A spraying drone stands on four splayed legs. This part holds the top of one leg under the frame. Datum: the point where the leg's axis meets the frame plate's underside; x outward, y along the aircraft.

- Plate: 3 mm thick, with 3.4 mm holes at x = −18.5 and 1.5, y = ±16. It ends at x = 10.3.
- Leg: an 18 mm tube leaning out 20° from upright as it goes down. Its end stops 11 mm below the datum, measured along the leg. It must come out for replacement with a hand key.
- Another bracket lies under the plate from 30 mm to one side in y. To the other side a screw head, 7.6 mm across, lies under the plate at x = −9.3, 24.7 mm off in y.
- Landing on soil with a full tank pushes the foot up with 235 N, 150 mm outboard. Take no credit for other supports.
- Mud, rain and fertiliser.
- Make 8,000 a year.

The foot's push makes 235 × 0.15 = 35 N m at the plate. It tips the flange over the plate's edge, about 10 mm out, and pulls mostly on the inner screws: some 0.5 kN each, which M3 bears. The holes are tapped in the 5 mm flange, so the screws need no nuts. Harder ground needs a drop test.

The leg sits 27 mm deep in a barrel 25 mm across, bored to 18.1 mm for tube at its upper limit. A 1.2 mm slit and two M3 screws, 30 mm down, close it on the leg. Loosening these two frees it.

Barrel and tilted flange in one piece suit die casting in A380 at this number. The die opens along the leg, so the barrel needs only 1° of draft, and the flange comes out at its 20° slope. The bore, the slit and the threads are machined. Bare A380 corrodes in fertiliser, so the part is painted. At 40 mm wide the flange clears the next bracket by about 10 mm, but the screw head on the other side by only 0.7 mm.

The model, in CadQuery:

```python
"""Leg socket."""

import math
import cadquery as cq

CAST_DRAFT = 2
CLEAR = {3: 3.4, 4: 4.5, 5: 5.5}
PITCH = {3: 0.5, 4: 0.7, 5: 0.8}
SLEEVE_DRAFT = 1
EAR_Z = (-6.5, 4)
SLIT_W = 1.2
EAR_CLEAR = 3.5
GEAR_D = 18
SPLAY = 20
LEG_SOCKET_TOP = 11
LEG_SOCKET_D, LEG_SOCKET_L, LEG_FLANGE, LEG_SCREWS = 25, 38, (-24, 12, 20, 5), ((-18.5, 1.5), 16)
LEG_EAR = (30, 14.5, 18.5)  # screw below the plate, screw from the axis, rib from the axis
LEG_SLIT_START, LEG_TAP, LEG_BORE = 14, 7, GEAR_D + 0.1  # the bore takes drawn tube at its upper limit
SIDES = (1, -1)


def tan(degrees):
    return math.tan(math.radians(degrees))


def sin(degrees):
    return math.sin(math.radians(degrees))


def cos(degrees):
    return math.cos(math.radians(degrees))


def rod(d, start, end, draft=0):
    """A round bar, d across at its start, that narrows by the draft."""
    start, end = cq.Vector(start), cq.Vector(end)
    way, length = end - start, (end - start).Length
    if draft:
        return cq.Solid.makeCone(d / 2, d / 2 - length * tan(draft), length, start, way)
    return cq.Solid.makeCylinder(d / 2, length, start, way)


def drilled(d, at, way, depth, thread=0, thread_depth=0):
    """A blind hole with the drill's point, and its thread if it is tapped."""
    mouth = [(thread / 2, -1), (thread / 2, thread_depth), (d / 2, thread_depth)] if thread else [(d / 2, -1)]
    hole = (
        cq.Workplane("XZ")
        .polyline([(0, -1), *mouth, (d / 2, depth), (0, depth + d / 2 / tan(59))])
        .close()
        .revolve(360, (0, 0), (0, 1))
    )
    return hole.val().moved(cq.Plane(origin=at, normal=way).location)


def tapped(m, at, way, depth):
    return drilled(m - PITCH[m], at, way, depth + 2 * PITCH[m], m, depth)


def pad(u0, u1, v0, v1, w0, w1, draft=0):
    """A block from w0 to w1 along z, that narrows by the draft."""
    e = abs(w1 - w0) * tan(draft)
    return (
        cq.Workplane("XY", origin=((u0 + u1) / 2, (v0 + v1) / 2, w0))
        .rect(u1 - u0, v1 - v0)
        .workplane(offset=w1 - w0)
        .rect(u1 - u0 - 2 * e, v1 - v0 - 2 * e)
        .loft(ruled=True)
    )


PLATE_FACE = cq.Plane((0, 0, 0), (cos(SPLAY), 0, -sin(SPLAY)), (sin(SPLAY), 0, cos(SPLAY)))  # the plate, seen from the leg's socket


def above_plate(offset=0):
    """All the room on the plate's side of a plane parallel to its face."""
    return cq.Workplane(PLATE_FACE).workplane(offset=offset).box(200, 200, 100, centered=(True, True, False))


def leg_ear_screw(s):
    return cq.Location(
        cq.Vector(EAR_Z[1] - LEG_EAR[0] * tan(SLEEVE_DRAFT), s * LEG_EAR[1], -LEG_EAR[0]),
        cq.Vector(0, 1, 0),
        90 + SLEEVE_DRAFT,
    )


def leg_socket_pins():
    return [rod(4.6, (-3.1, s * 11.6, 3), (-3.1, s * 11.6, -22), 1.7) for s in SIDES]


def make_leg_socket(cast=False):
    """Own z runs up the leg and x outward; the flange lies on the plate."""
    x0, x1, half, t = LEG_FLANGE
    collar = pad(-20, x1 - 1.5, -20, 20, 12, -2, CAST_DRAFT).intersect(
        cq.Workplane(obj=rod(LEG_SOCKET_D + 0.4, (0, 0, 6), (0, 0, -LEG_SOCKET_L), SLEEVE_DRAFT))
    )
    socket = (
        pad(x0 - 0.5, x1, -half - 0.5, half + 0.5, 12, -20, CAST_DRAFT)
        .intersect(above_plate(-t))
        .union(collar)
        .union(rod(LEG_SOCKET_D, (0, 0, -2), (0, 0, -LEG_SOCKET_L), SLEEVE_DRAFT))
        .union(pad(*EAR_Z, -LEG_EAR[2], LEG_EAR[2], 0, 3 - LEG_SOCKET_L, SLEEVE_DRAFT))
        .cut(above_plate())
        .cut(rod(GEAR_D - 0.6, (0, 0, -LEG_SOCKET_L), (0, 0, -LEG_SOCKET_TOP - 0.4), 1.9))
        .cut(rod(13, (0, 0, -LEG_SOCKET_TOP - 1), (0, 0, 6), 2.5))
    )
    for pin in leg_socket_pins():
        socket = socket.cut(pin)
    if cast:
        return socket
    socket = socket.cut(rod(LEG_BORE, (0, 0, -LEG_SOCKET_L), (0, 0, -LEG_SOCKET_TOP)))
    socket = socket.cut(pad(-SLIT_W / 2, SLIT_W / 2, -25, 25, -LEG_SOCKET_L - 1, -LEG_SLIT_START))
    for s in SIDES:
        screw = cq.Plane(leg_ear_screw(s))
        socket = socket.cut(cq.Workplane(screw).circle(CLEAR[3] / 2).extrude(EAR_CLEAR + 0.2, both=True))
        socket = socket.cut(cq.Workplane(screw).circle(3 / 2).extrude(-13))
        for x in LEG_SCREWS[0]:
            at = PLATE_FACE.toWorldCoords((x, s * LEG_SCREWS[1], 0))
            socket = socket.cut(tapped(3, at, PLATE_FACE.zDir * -1, LEG_TAP))
    return socket


result = make_leg_socket()
```
